- Closes the left rear corner of a drone's body, over a satellite receiver with compass. It must come off for service.
- Datum: X aft from the nose, Y right, Z up from the chord plane.
- Opening in the upper body: inboard edge at Y -141, front edge from X 543 there to X 541.5 at Y -197, front inboard corner radius 18. Outboard it meets a rib face at Y -197.
- The outside continues the body's surface: about 19 above Z 0 at X 553, 11 at X 618, and 3 thick at the trailing edge, X 695 to 702.
- The lower body meets it at Z 0 and ends at X 676. It has 3.4 mm holes at (553, -172) and (618, -162), reached from below.
- The receiver, 32 × 32, is centred at (580, -170) and reaches Z 3.
- No steel near the compass; radio must pass.
- Suction about 3 N at 25 m/s. Rain. 300 a year.

The receiver needs a cover that is transparent to radio and free of steel. Pressed foam is both, and it matches a body surface that curves two ways. The skin is 3.6 mm thick and clears the receiver.

A gap of 0.6 mm along the inboard and front edges lets the cover lift out. Ahead of X 676 the cover is only the upper skin, down to Z 0. Behind that the section is too thin to split, so the cover takes the whole trailing edge.

Foam won't hold a thread. Over each hole in the lower body stands a 15 mm boss with a seat 8.1 mm across and 5 mm deep for a bonded nylon bush. Nylon M3 screws reach the bushes from below, so the upper surface has no holes and the compass no steel beside it. At 3 N of suction, two nylon screws are ample. The bosses widen by 2° toward the skin so that they leave the mould.

Left bare, the 0.6 mm gap would let rain straight into the bay, about 13 mm inboard of the receiver, and nothing under it would catch the water. So waterproof plastic tape 20 mm wide, without metal, covers the inboard, front and rib joints on the upper surface. Straight strips that cross at the front inboard corner cover its 18 mm radius too. The rib is only 3 mm thick, so the tape there reaches 7 mm onto the lift module beyond, and is peeled off before that module is removed. New tape goes on before flight each time the cover or the module has been off.

The model, in CadQuery:

```python
"""Left rear cover."""

import math
import cadquery as cq

ROOT_LE, ROOT_TE = 250, 695
ROOT_HALF, ROOT_CAMBER, ROOT_FORE = 26.5, 6, 0.35  # reflexed section, 12% thick
EDGE, EDGE_X = 3, 676  # thickness of the trailing edges; behind that X the root section is too thin to split
BODY_Y = 197
BODY_ROWS = [
    (0, 0, 828, 72, 88, 0.55, 0.15, 0),
    (25, 5, 813, 71, 86, 0.55, 0.15, 0),
    (46, 18, 783, 69, 83, 0.57, 0.15, 0),
    (60, 34, 762, 67, 80, 0.6, 0.15, 0),
    (75, 58, 744, 64, 76, 0.63, 0.15, 0),
    (97, 102, 724, 58, 67, 0.7, 0.16, 0),
    (125, 166, 708, 45, 49, 0.82, 0.22, 2),
    (143, 200, 702, 36, 38, 0.9, 0.28, 4),
    (166, 231, 697, 30, 30, 0.97, 0.33, 5.5),
    (185, 246, 695, 27, 27, 1, ROOT_FORE, ROOT_CAMBER),
    (BODY_Y, ROOT_LE, ROOT_TE, ROOT_HALF, ROOT_HALF, 1, ROOT_FORE, ROOT_CAMBER),
]
WALL = 3.6
NOSE_LAND = 7
DRAFT = 2
BOSS_D = 14
SEAM = 0.6  # gap between cover and body, taped over against rain
COVER_BOLTS = [(553, 172), (618, 162)]
COVER_BUSH = (8, 5)
REAR_COVER = [(543, 141), (740, 141), (740, 215), (541, 215)]


def blend(rows, at):
    """A row between those of a table, on curves that never overshoot."""
    k = max(i for i in range(len(rows) - 1) if i == 0 or rows[i][0] <= at)
    step = rows[k + 1][0] - rows[k][0]
    t, out = (at - rows[k][0]) / step, []
    for c in range(1, len(rows[0])):
        rates = [(b[c] - a[c]) / (b[0] - a[0]) for a, b in zip(rows, rows[1:])]
        first = rates[0] if rows[0][0] else 0  # level on the centre line
        slopes = [first, *(2 * p * q / (p + q) if p * q > 0 else 0 for p, q in zip(rates, rates[1:])), rates[-1]]
        out.append((1 + 2 * t) * (1 - t) ** 2 * rows[k][c] + t * t * (3 - 2 * t) * rows[k + 1][c]
                   + step * t * (1 - t) * ((1 - t) * slopes[k] - t * slopes[k + 1]))
    return out


def station(y):
    """The section at Y: a row as in BODY_ROWS."""
    return blend(BODY_ROWS, min(abs(y), BODY_Y))


def fullness(u, tail, fore):
    return math.sqrt(u) * (1 - u) ** tail * (1 - fore * u)


def fullest(tail, fore):
    return max(fullness(k / 100, tail, fore) for k in range(20, 55))


def skin(x, y, side):
    """Height of the upper (side 1) or lower (side -1) skin."""
    lead, trail, high, deep, tail, fore, camber = station(y)
    u = min(max((x - lead) / (trail - lead), 0), 1)
    half = (high if side > 0 else deep) * fullness(u, tail, fore) / fullest(tail, fore)
    middle = camber * 10.5 * u * (1 - u) * (0.75 - u)
    return middle + side * (half + u * EDGE / 2)


def lining(x, y, side, wall=WALL):
    """Height of the skin's inner face."""
    slopes = skin(x + 0.5, y, side) - skin(x - 0.5, y, side), skin(x, y + 0.5, side) - skin(x, y - 0.5, side)
    return skin(x, y, side) - side * wall * math.hypot(1, *slopes)


def chord_shares(steps):
    """Shares of the chord, close together at the nose, and their side: from the upper trailing edge round to the lower."""
    reach = 0.94 * math.pi
    return [((1 - math.cos(reach * k / steps)) / (1 - math.cos(reach)), 1 if k < 0 else -1) for k in range(-steps, steps + 1)]


def airfoil(y):
    lead, trail = station(y)[:2]
    return [(x := lead + (trail - lead) * u, skin(x, y, side)) for u, side in chord_shares(14)]


def spline(points):
    return cq.Edge.makeSpline(points, parameters=list(range(len(points))))


def closed_spline(points):
    return cq.Wire.assembleEdges([spline(points), cq.Edge.makeLine(points[-1], points[0])])


def body_skin(count=30):
    ys = [-BODY_Y + 2 * BODY_Y * k / count for k in range(count + 1)]
    sections = [closed_spline([cq.Vector(x, y, z) for x, z in airfoil(y)]) for y in ys]
    return cq.Workplane(obj=cq.Solid.makeLoft(sections))


def room_section(y, upper=WALL, lower=WALL):
    """The hollow at Y, between the solid leading and trailing edges."""
    lead, trail = station(y)[:2]
    front = lead + NOSE_LAND * math.hypot(1, (station(abs(y) + 4)[0] - lead) / 4)
    back = lead + 0.92 * (trail - lead)
    xs = [front + (back - front) * (k / 12 + 3 * (k / 12) ** 2) / 4 for k in range(13)]
    top, bottom = ([cq.Vector(x, y, lining(x, y, side, wall)) for x in xs] for side, wall in ((1, upper), (-1, lower)))
    return cq.Wire.assembleEdges([spline(top), cq.Edge.makeLine(top[-1], bottom[-1]),
                                  spline(bottom[::-1]), cq.Edge.makeLine(bottom[0], top[0])])


def body_room(upper=WALL, lower=WALL):
    sections = [room_section((BODY_Y + 1) * k / 15, upper, lower) for k in range(-15, 16)]
    return cq.Workplane(obj=cq.Solid.makeLoft(sections))


def boss(x, y, z, reach, diameter=BOSS_D, draft=DRAFT):
    """A round boss that thickens from its face at z toward the skin above."""
    top = diameter / 2 + reach * math.tan(math.radians(draft))
    return cq.Workplane(obj=cq.Solid.makeCone(diameter / 2, top, reach, cq.Vector(x, y, z)))


def cover_prism(outline, inset):
    """A corner cover's outline, through the body."""
    return (
        cq.Workplane("XY", origin=(0, 0, -10))
        .polyline(outline).close()
        .offset2D(-inset)
        .extrude(56)
        .edges("|Z").fillet(18 - inset)
    )


def cover_form(outline):
    below = cq.Workplane("XY", origin=(0, 0, -20)).box(2 * (EDGE_X + SEAM), 500, 20, centered=(True, True, False))
    return body_skin().intersect(cover_prism(outline, SEAM)).cut(below)


def corner_cover(outline, bolts=()):
    cover = cover_form(outline).cut(body_room())
    # Bosses under a cover that unscrews, and the seats of their threaded bushes
    boss_room = body_room(WALL / 2, WALL)
    for x, y in bolts:
        post = boss(x, y, 0, 30, BOSS_D + 1).intersect(boss_room)
        seat = cq.Workplane("XY", origin=(x, y, -1)).circle((COVER_BUSH[0] + 0.1) / 2).extrude(COVER_BUSH[1] + 1)
        cover = cover.union(post).cut(seat)
    return cover


def make_right_rear_cover():
    return corner_cover(REAR_COVER, COVER_BOLTS)


shape = make_right_rear_cover()

result = shape.mirror("XZ")
```
